- Lines a hand hole in a robot's lift-off hood and keeps water and dust out of the electrics behind it.
- The hole is 86 mm wide and 31.5 mm high, cut upward from the lower edge of an upright 1.5 mm steel sheet.
- The pocket sits against the inside of that sheet. Cables pass 50 mm behind it.
- Below the sheet's lower edge, across a 1 mm seam, the robot's end wall begins. A rubber strip stuck inside that wall backs the seam, and the pocket's underside presses 0.3 mm into it.
- Fingers go in and hook up behind the hole's upper edge. The hood weighs about 12 kg and is lifted by two such grips, so 60 N each.
- Rain runs down the sheet and in at the hole.
- 200 a year.

A hand needs more room inside than at the mouth. The cavity is 92 mm wide, 42 mm high and 28 mm deep behind a mouth of 86 x 30 mm, so there are 12 mm for the fingertips to curl up behind the upper edge. A mould would need a collapsing core for that undercut, which 200 a year don't justify. Printed from PA12 powder it comes out in one piece, and the loose powder runs out through the mouth.

The fingers press on the hole's upper edge, where the steel sheet takes the 60 N, so 2 mm walls are enough. A flange 124 mm wide gives 14 mm of bonding face on either side of the box. The whole pocket reaches 32 mm behind the sheet, clear of the cables.

The floor runs level through the mouth onto a small sill that fills the sheet's thickness, so there is no lip to hold water. The rear corners are rounded for the knuckles and for cleaning.

CAD program (CadQuery, mm):

```python
"""Grip pocket. A closed box behind a hand hole of the hood, bonded by its flange; its sill is level with its floor, so that no lip holds water back."""

import cadquery as cq

SHEET = 1.52
SEAM = 1
GRIP_W, GRIP_H = 86, 32
POCKET_W, POCKET_H, POCKET_D, POCKET_TAB, POCKET_WALL = 92, 42, 30, 16, 2

high, behind = POCKET_H + 2 * POCKET_WALL, (True, False, False)

flange = cq.Workplane("XY", origin=(0, -POCKET_WALL, 0)).box(
    POCKET_W + 2 * POCKET_TAB, POCKET_WALL, high, centered=behind
)
cavity = (
    cq.Workplane("XY", origin=(0, -POCKET_D, POCKET_WALL))
    .box(POCKET_W, POCKET_D - POCKET_WALL, POCKET_H, centered=behind)
    .faces("<Y")
    .edges()
    .fillet(POCKET_WALL)
)
grip = cq.Workplane("XY", origin=(0, -POCKET_WALL, POCKET_WALL)).box(
    GRIP_W, POCKET_WALL, GRIP_H - POCKET_WALL, centered=behind
)
sill = cq.Workplane("XY").box(GRIP_W - SEAM, SHEET, POCKET_WALL, centered=behind)

result = (
    cq.Workplane("XY", origin=(0, -POCKET_D - POCKET_WALL, 0))
    .box(POCKET_W + 2 * POCKET_WALL, POCKET_D + POCKET_WALL, high, centered=behind)
    .faces("<Y")
    .edges()
    .fillet(2 * POCKET_WALL)
    .union(flange)
    .cut(cavity)
    .cut(grip)
    .union(sill)
)
```
